The case is the plenum of a roof-mounted fan filter unit; 2,000 a year. Measures in mm from the fan's axis and the inlet face.
- A 340 wheel enters from the inlet side; a 400 ring then covers the hole.
- Airtight M4 threads: radius 195 at 0, ±22.5, ±67.5, ±112.5, ±157.5 and 180°; also (-194, -144.2), (-85, -193.8), (-100.5, -185), (-149, -229), (-180.5, -168). M3: (-167, -173), (-153, -173).
- 20 hole for a cable grommet: (-157.5, -146).
- M8 threads for brackets: (±249, ±232).
- The open side lies at depth 62. Left and right, a filter gasket, squeezed by 3, presses on it from 229 to 238 with 0.28 N/mm, and a host gasket out to 264. On the other two sides, separate angles inside the walls take the gaskets.
- At most 600 across. Wiped with alcohol.

Everything here is flat faces and square folds, so I punch one blank of 1 mm DC01, fold it, weld the corners and powder coat it. No tool of its own is needed.

The gasket's edge at 264 plus the wall makes the case 530 square. Only the left and right walls carry rims, 36 wide, which end at 229. Under the filter gasket such a rim bends 0.28 × 30.5³ / (3 × 210,000 × 1/12) = 0.15 mm, and I expect the wall's own bending to add up to 0.3 mm; the gasket's 3 mm squeeze covers both.

The inlet hole is 350: 5 mm round the wheel, and 25 mm of sheet under the ring. The small threads are blind clinch nuts in 5.4 and 4.2 mm holes, so no air escapes through them. The M8 threads are weld nuts, piloted in 10.5 mm holes. Reliefs of 2.4 mm keep the folds from tearing into each other, and are welded shut with the seams.

CAD program (CadQuery, mm):

```python
"""Case."""

from math import cos, radians, sin
import cadquery as cq

T = 1  # sheet of case, inlet plate, cover and wheel; every fold's inside radius is one thickness
SEAM, RELIEF = 0.2, 2.4  # gap and relief at the corners of a pan
M3 = 3
M4 = 4
CLINCH_HOLE = {M3: 4.2, M4: 5.4}
CASE, CASE_D = 530, 62
RIM = 36
OPENING = 350  # lets the wheel in
NUT_HOLE = 10.5
BOLT_X, BOLT_Y = 249, 232
SCREW_R = 195
PLATE_ANGLES = (0, 67.5, 112.5, 180, 247.5, 292.5)
GUARD_ANGLES = (22.5, 157.5, 202.5, 337.5)
COVER_AT = (-139.5, -169)
TAB_X = 54.5
TAB_Y = 24.8
CABLE_X = -165
GROMMET_AT = (-157.5, -146)
GROMMET_HOLE = 20
STRIP_AT = (-160, -173)
STRIP_FIX = 14
CAP_AT = (-125, -185)
CAP_EAR = 24.5
EARTH_AT = (-180.5, -168)
CLIP_Y = -229
CLIP_REACH = 16


def polar(r, angles):
    return [(r * cos(radians(a)), r * sin(radians(a))) for a in angles]


def corners(x, y):
    return [(-x, y), (x, y), (-x, -y), (x, -y)]


PLATE_SCREWS, GUARD_SCREWS = polar(SCREW_R, PLATE_ANGLES), polar(SCREW_R, GUARD_ANGLES)
COVER_SCREWS = [(COVER_AT[0] - s * TAB_X, COVER_AT[1] + s * TAB_Y) for s in (1, -1)]
CAP_SCREW, CLIP_SCREW = (CAP_AT[0] + CAP_EAR, CAP_AT[1]), (CABLE_X + CLIP_REACH, CLIP_Y)
STRIP_SCREWS = [(STRIP_AT[0] + s * STRIP_FIX / 2, STRIP_AT[1]) for s in (-1, 1)]
FACE_NUTS = PLATE_SCREWS + GUARD_SCREWS + COVER_SCREWS + [CAP_SCREW, CLIP_SCREW, EARTH_AT]
BOLTS = corners(BOLT_X, BOLT_Y)


def wall(length, depth, rim=0):
    """One side of a pan, its outside on x = 0, with reliefs at its folds and a mitred rim if given."""
    section = (
        cq.Workplane("XZ")
        .moveTo(-RELIEF, 0)
        .lineTo(-2 * T, 0)
        .tangentArcPoint((0, -2 * T), relative=False)
    )
    if rim:
        section = (
            section.lineTo(0, 2 * T - depth)
            .tangentArcPoint((-2 * T, -depth), relative=False)
            .lineTo(-rim, -depth)
            .lineTo(-rim, T - depth)
            .lineTo(-2 * T, T - depth)
            .tangentArcPoint((-T, 2 * T - depth), relative=False)
        )
    else:
        section = section.lineTo(0, -depth).lineTo(-T, -depth)
    side = (
        section.lineTo(-T, -2 * T)
        .tangentArcPoint((-2 * T, -T), relative=False)
        .lineTo(-RELIEF, -T)
        .close()
        .extrude(length / 2 - T - SEAM, both=True)
    )
    for z in (0, -depth) if rim else (0,):
        side = side.cut(
            cq.Workplane(origin=(0, 0, z))
            .rarray(1, length, 1, 2)
            .box(2 * RELIEF, 2 * RELIEF, 2 * RELIEF)
        )
    mitre = (
        cq.Workplane()
        .polyline([(SEAM, -length / 2), (SEAM, length / 2), (SEAM - length / 2, 0)])
        .close()
        .extrude(2 * depth, both=True)
    )
    return side.intersect(mitre)


def pan(length, width, depth, rim=0):
    """Four walls folded down from a face at z = 0, corner to corner; the two at its ends may carry a rim."""
    folded = (
        cq.Workplane()
        .box(length - 2 * RELIEF, width - 2 * RELIEF, T)
        .translate((0, 0, -T / 2))
    )
    for across, side, angle in ((length, wall(width, depth, rim), 0), (width, wall(length, depth), 90)):
        side = side.translate((across / 2, 0, 0))
        for a in (angle, angle + 180):
            folded = folded.union(side.rotate((0, 0, 0), (0, 0, 1), a))
    return folded


# the plenum; its corner seams and reliefs are welded shut and dressed, the beads not drawn
case = pan(CASE, CASE, CASE_D, RIM)
for d, places in ((OPENING, [(0, 0)]), (NUT_HOLE, BOLTS), (GROMMET_HOLE, [GROMMET_AT]),
                  (CLINCH_HOLE[M4], FACE_NUTS), (CLINCH_HOLE[M3], STRIP_SCREWS)):
    case = case.cut(cq.Workplane().pushPoints(places).circle(d / 2).extrude(-T))

result = case
```
